Needed 800,000 times a year, this plate closes the underside of a toy dog's paw, keeps a roller's stub axles in their slots and gives a rear paw a hard toe to slide on. From the roller's axis, the paw's rounded opening is 27 mm wide and runs from 25.3 mm ahead to 6.7 mm behind, with its rim 2.5 mm down; inside it a 4.4 mm post for a 2.2 mm screw, 12 mm ahead, and two ribs end 1.1 mm down, and the 2 mm stubs lie just above that level. In rear paws the plate also keeps in the 2 mm stubs of a pawl, 7.3 mm ahead at the same height, and stops the pawl's heel when the paw is upside down. The tyres are 11 mm across on a roller 10 mm wide, front paws also need a rubber pad of 14 × 5.5 × 1.5 mm centred 19.3 mm ahead and level with the tyres' lowest point, and a push on the dog's back may put 28 N on the toe.

The plate is 1.4 mm thick and fits the opening with little more than 0.1 mm all round. It bears on the post and the ribs. A push on the toe's edge tips it over the post's front edge, 9.5 mm behind, so the screw must hold 28 × 9.5 / 2.2 = 120 N.

Under it stands a tread, 1.8 mm deep with sides sloped 10°. It ends 1.2 mm above the tyres' lowest point, so a rear paw rolls when level and slides on its toe when tipped forward. A front paw's pad reaches the floor together with the tyres, so it grips when the paw is level or tipped forward, and the paw rolls only with its toe raised.

The pad's underside must lie 5.5 mm below the roller's axis, so its seat is 4.0 mm down, in a recess 0.3 mm deep that places it for gluing. A pocket from above keeps the plastic over it at 1.3 mm and prevents a sink.

The roller's opening, 10.8 mm wide, runs out at the back. The screw's head is sunk in the tread, on a 1.2 mm floor. ABS, injection moulded, is gated on the hidden upper face, since a gate mark on the rim would jam in the paw.

CAD program (build123d, mm):

```python
"""Sole. The roller's axis runs along x at y = 6, z = -11; the toe points to -y, and z is up."""

import math
from build123d import *

ADD = Mode.ADD
CUT = Mode.SUBTRACT
LIMB_WALL = 1.3
RIB = 1.2
DRAFT = 0.6
CLEAR = 2.4
WELL = 4.8
PAW_ROWS = ((-13.5, 15.3, -21.2, 14.2, -3, 2.8, 2.6), (-12.5, 16.4, -22.5, 15.4, -3, 2.8, 2.6), (-8, 17, -23.3, 16, -3, 2.8, 2.6),
            (-3.5, 15.5, -22, 15.5, -3, 2.8, 2.6), (-0.8, 13.8, -18.5, 14.2, -2, 2.8, 2.6), (0, 11.5, -14, 12, -1, 2.8, 2.6))
PAW_ROOM_ROWS = ((-13.5, 13.5, -19.3, 12.7, -3, 2.8, 2.6), (-9, 13.4, -19.2, 12.6, -3, 2.8, 2.6), (-3.5, 13.2, -18.9, 12.4, -3, 2.8, 2.6), (-1.6, 11.3, -14, 11, -2, 2.8, 2.6))
TOE_DEEP = 1.0
TOE_WIDE = 6
SOLE_TOP, SOLE_BOTTOM, TREAD_BOTTOM, TREAD_SIZE, TREAD_Y = -12.1, PAW_ROWS[0][0], -15.3, (23, 27), -4.5
SOLE_SCREW_Y = -6
GRIP_Y = -13.3
GRIP_SIZE = (14, 5.5)
GRIP_CORNER = 2
GRIP_SUNK = 0.3
ROLLER_AT = (6, -11)
ROLLER_D = 11
ROLLER_WIDE = 10


def slope(angle):
    return math.tan(math.radians(angle))


def oval(angle, full):
    """A point of the unit superellipse."""
    c, s = math.cos(math.radians(angle)), math.sin(math.radians(angle))
    r = (abs(c) ** full + abs(s) ** full) ** (-1 / full)
    return r * c, r * s


def ring(z, half, y0, y1, mid, above, below, creases=()):
    """A closed section across z. creases: the angles from -y at which it is pinched, on both sides."""
    count, points = 72 if creases else 32, []
    for angle in (360 * k / count for k in range(count)):
        c, s = oval(angle - 90, above if 90 < angle < 270 else below)
        pinch = 1 - sum(TOE_DEEP / half * math.exp(-((min(angle, 360 - angle) - crease) / TOE_WIDE) ** 2) for crease in creases)
        points.append((half * c * pinch, mid + s * pinch * (y1 - mid if s > 0 else mid - y0), z))
    return Wire([Edge.make_spline(points, periodic=True, parameters=list(range(count + 1)))])


def post(d, z0, z1, *places, draft=DRAFT, mode=ADD):
    """Round posts, d across at z0 and wider by their draft toward z1."""
    plane, long = Plane((0, 0, z0), x_dir=(1, 0, 0), z_dir=(0, 0, z1 - z0)), abs(z1 - z0)
    with Locations(*places or [(0, 0)]):
        add(Solid.make_cone(d / 2, d / 2 + long * slope(draft), long, plane) if draft else Solid.make_cylinder(d / 2, long, plane), mode=mode)


def bore(d, z0, z1, *places):
    post(d, z0, z1, *places, draft=0, mode=CUT)


def block(wide, long, z0, z1, *places, r=0, draft=DRAFT, mode=ADD):
    """Ribs, pads or pockets, wide x long at z0 and larger by their draft toward z1."""
    ends = []
    for z, more in ((z0, 0), (z1, abs(z1 - z0) * slope(draft))):
        face = Face.make_rect(wide + 2 * more, long + 2 * more, Plane.XY.offset(z))
        ends.append((face.fillet_2d(r + more, face.vertices()) if r else face).outer_wire())
    with Locations(*places or [(0, 0)]):
        add(Solid.make_loft(ends, ruled=True), mode=mode)


def sole_pocket():
    with BuildPart() as pocket:
        block(GRIP_SIZE[0] + 2, GRIP_SIZE[1] + 1, TREAD_BOTTOM + GRIP_SUNK + LIMB_WALL, SOLE_TOP, (0, GRIP_Y + 0.5), r=GRIP_CORNER + 1)
    return pocket.part


_, half, front, back, *rest = PAW_ROOM_ROWS[0]
with BuildPart() as sole:
    extrude(Face(ring(SOLE_BOTTOM, half - 0.15, front + 0.15, back - 0.15, *rest)), SOLE_TOP - SOLE_BOTTOM, dir=(0, 0, 1))
    block(TREAD_SIZE[0] - 0.6, TREAD_SIZE[1] - 0.6, TREAD_BOTTOM, SOLE_BOTTOM, (0, TREAD_Y), r=8, draft=10)
    block(ROLLER_WIDE + 0.8, ROLLER_D + 4.8, SOLE_TOP, TREAD_BOTTOM, (0, ROLLER_AT[0] + 2), r=0.5, mode=CUT)
    block(GRIP_SIZE[0] + 0.2, GRIP_SIZE[1] + 0.2, TREAD_BOTTOM + GRIP_SUNK, TREAD_BOTTOM, (0, GRIP_Y), r=GRIP_CORNER, mode=CUT)
    add(sole_pocket(), mode=CUT)
    post(WELL, SOLE_TOP - RIB, TREAD_BOTTOM, (0, SOLE_SCREW_Y), mode=CUT)
    bore(CLEAR, SOLE_TOP, TREAD_BOTTOM, (0, SOLE_SCREW_Y))

result = sole.part
```
